Please design the latch lever under the nose of a pluggable module. Datum is its axle, a fixed 1.2 mm pin; x points forward, z up.

- Cage: the edge of a hole in its floor bears on the latch at x=−4.8, across 2.6 mm. The latch must reach z=−0.5 there and rise above z=0.15 on release. On insertion it rides over the floor tab from behind.
- Supports: the axle's lugs have inner faces at y=±4.3 and end at x=2.3.
- Rest stop: a face at z=1.45, from x=1.1 to 5.6, 4 mm wide.
- Room for the arm: a slot 5.8 mm wide from x=−6.8 to −2.8, open up to z=2.8. Ahead of it the roof is at z=2.15.
- Release: two handle lobes, y=±6.35 to ±6.95, hang to z=0.65 around x=4.2 and move down 0.85 mm.
- Spring: a coil on the axle, 2.2 mm across and 2.8 mm long; its leg leans back 25° behind the axle.

A fibre tug loads the latch with 90 N toward the rear. 500,000 a year.

Hook, bore, spring seat and tail have to share one small lever, which suits die-cast zinc, tumbled and nickel plated. Side pins core the 1.3 mm bore.

The hook is 2.6 mm wide with an upright face at x=−4.8. Behind it a ramp of about 31° rides over the cage's tab. The load passes close to the axle's height, so a tug has only a short lever to lift the hook; that hold still needs a test.

The arm is 5.4 mm wide and 1.1 mm thick. A 3.4 mm well for the spring leaves 4.9 mm of width just behind the axle. There 90 N, 0.9 mm off centre, gives about 100 MPa, which zinc bears. The well's rear wall slopes 25° to match the spring's leg.

Past the lugs the tail widens to 13.9 mm to pass under both lobes, with 0.02 mm of clearance at rest. Pressed down 0.83 mm, it tips the lever about 12° and lifts the hook by 0.99 mm, to z=0.49. The arm's top then reaches z=2.4 in its slot, and passes under the roof's edge with just under 0.1 mm to spare.

CAD program (FreeCAD, mm):

```python
"""Latch rocker. Origin: on the axle."""

from math import cos, radians, sin, tan
import FreeCAD as App
import Part
from FreeCAD import Vector

STOP_X = 47.5
HOOK_X, HOOK_W, HOOK_H, HOOK_LAND, HOOK_TIP = 45.0, 2.6, 0.65, 0.4, 0.6
DRAFT, CORNER_R, EDGE_R = 2.2, 0.4, 0.2
BAIL_W = 13.9
PIVOT_Z = 2.05
PLAY = 0.1
LOBE_R = 1.55  # the handle's lobes, centred 0.85 ahead of its pivot
AXLE_X = 49.8
AXLE_Z = -0.15
AXLE_D = 1.2
ARM_X, ARM_Z, ARM_T, ARM_W = 43.2, 0.2, 1.1, 5.4
ROCKER_W, CHEEK_L, KEEL, TAIL_X, TAIL_END = 8.3, 1.4, 1.25, 53.2, 55.4  # CHEEK_L behind the axle, KEEL below it
WELL_W = 3.4  # for the spring
TAIL_GAP = 0.02  # at rest the rocker lies on its stop, just clear of the handle's lobes
WIRE_D = 0.4
COIL_R = 0.9
SPRING_LEG = 2.0
SPRING_LEAN = 25


def polygon(points):
    return Part.Face(Part.makePolygon(points + points[:1]))


def profile(points, half_width):
    """Extrudes a polygon in XZ to both sides."""
    face = polygon([Vector(x, -half_width, z) for x, z in points])
    return face.extrude(Vector(0, 2 * half_width, 0))


def step(point, length, angle):
    return point[0] + length * cos(radians(angle)), point[1] + length * sin(radians(angle))


tip, hook, tail, end = (x - AXLE_X for x in (ARM_X, HOOK_X, TAIL_X, TAIL_END))
under, point = ARM_Z - AXLE_Z, -HOOK_H - AXLE_Z
stop = STOP_X - AXLE_X

# Triangular hook with its ramp
rocker = polygon([
    Vector(x, y, under) for x, y in [
        (tip, -HOOK_TIP / 2), (hook - HOOK_LAND / 2, -HOOK_W / 2), (hook, -HOOK_W / 2),
        (hook, HOOK_W / 2), (hook - HOOK_LAND / 2, HOOK_W / 2), (tip, HOOK_TIP / 2),
    ]
]).extrude(Vector(0, 0, point - under))
rocker = rocker.cut(profile([(tip, under), (tip, point), (hook - HOOK_LAND, point)], HOOK_W))

# Arm, cheeks and the tail that the handle presses
top_z = under + ARM_T
inset = ARM_T * tan(radians(DRAFT))


def drafted_bar(x1, x2, width):
    """Bar on the arm's underside, all four sides leaning inwards."""
    bar = Part.makeWedge(
        x1, 0, -width / 2, -width / 2 + inset, x1 + inset,
        x2, ARM_T, width / 2, width / 2 - inset, x2 - inset,
    )
    return bar.rotated(Vector(0, 0, 0), Vector(1, 0, 0), 90).translated(Vector(0, 0, under))


# The draft runs round the inner corners at the stop as a cone
inner = ARM_W / 2
corner = polygon([
    Vector(stop, inner, under), Vector(stop, inner - CORNER_R, under),
    Vector(stop, inner - CORNER_R, top_z), Vector(stop, inner - inset, top_z),
]).revolve(Vector(stop, inner, 0), Vector(0, 0, 1), 90)

arm = drafted_bar(stop, end, ROCKER_W).multiFuse([
    drafted_bar(tip, 0, ARM_W),
    corner,
    corner.mirror(Vector(0, 0, 0), Vector(0, 1, 0)),
]).removeSplitter()
arm = arm.cut(profile([(tip, top_z), (tip, top_z - CORNER_R), (hook, top_z)], ARM_W))

cheek_w = (ROCKER_W - ARM_W) / 2
cheeks = [
    Part.makeBox(end + CHEEK_L, cheek_w, under + KEEL, Vector(-CHEEK_L, y, -KEEL))
    for y in (-ROCKER_W / 2, ARM_W / 2)
]
tail_bar = Part.makeBox(
    end - tail, BAIL_W, PIVOT_Z - LOBE_R - TAIL_GAP - AXLE_Z + KEEL,
    Vector(tail, -BAIL_W / 2, -KEEL),
)
upright = [e for e in tail_bar.Edges if e.BoundBox.ZLength > 0.1]
tail_bar = tail_bar.makeFillet(EDGE_R, upright)
rocker = rocker.multiFuse([arm] + cheeks + [tail_bar]).removeSplitter()

# Bore for the axle, and a well whose sloping wall takes the spring's leg
bore = Part.makeCylinder((AXLE_D + PLAY) / 2, 2 * ROCKER_W, Vector(0, -ROCKER_W, 0), Vector(0, 1, 0))
seat = step((0, 0), COIL_R + WIRE_D / 2, 180 + SPRING_LEAN)
top = step(seat, 2 * SPRING_LEG, 90 + SPRING_LEAN)
well = profile([seat, (CHEEK_L, seat[1]), (CHEEK_L, top[1]), top], WELL_W / 2)

result = rocker.cut(bore).cut(well).removeSplitter()
Part.show(result)
```
